Four of these carry the floating outer shell of a robotic mower, 120,000 a year. Each stands on a flat 20 mm pad with a 4.4 mm hole, through which an M4 screw comes from below. At its top it snaps into a plastic socket whose round seat is 14.06 mm across, centred 35 mm above the pad; three claws under the seat leave an opening of 11 mm. When the mower bumps into something the shell shifts by up to 6 mm, and each post should resist with about 7 N at that point and then centre the shell again. A pull of up to 60 N on the shell must not tear it. It lives outdoors, in sun and wet.

The post is spring, joint and mount in one, so it is rubber. EPDM stands sun and ozone, and 70 Shore gives the stiffness at this height: about 1.2 N/mm, an estimate to be tested.

The head is a 14 mm ball centred 35 mm up. It can tilt in its socket as the post leans, and it has to squeeze past the 11 mm claws, which then hold it.

Below the ball the neck is 8.4 mm thick, clear of the claws. At 60 N it sees 60 / 55 mm² = 1.1 MPa. From there the stem widens downward to almost 17 mm, since bending is greatest at the foot.

The foot is 19.6 mm wide and 5 mm high, and fills the pad. A bore 5 mm wide and 8 deep holds a threaded M4 insert, round which the rubber is moulded; a screw wouldn't hold in rubber alone.

CAD program (FreeCAD, mm):

```python
"""Post. A post of 70 Shore rubber with a ball head. The four centre the shell with 4.7 N a mm."""

import math
import FreeCAD as App
import Part
from FreeCAD import Vector

BALL_D = 14
POST_H = 35
POST_INSERT = (5, 8)

r = BALL_D / 2
neck = Vector(4.2, 0, POST_H - math.sqrt(r * r - 4.2 ** 2))
top = Vector(0, 0, POST_H + r)
ball = Part.Arc(neck, Vector(r, 0, POST_H), top).toShape()
sides = Part.makePolygon([
    top,
    Vector(0, 0, POST_INSERT[1]),
    Vector(POST_INSERT[0] / 2, 0, POST_INSERT[1]),
    Vector(POST_INSERT[0] / 2, 0, 0),
    Vector(9.8, 0, 0),
    Vector(9.8, 0, 5),
    Vector(8.3, 0, 6.3),
    Vector(7.4, 0, 12),
    Vector(5.8, 0, 24),
    neck,
])
profile = Part.Face(Part.Wire([ball] + sides.Edges))
post = profile.revolve(Vector(0, 0, 0), Vector(0, 0, 1), 360)

result = post
Part.show(result)
```
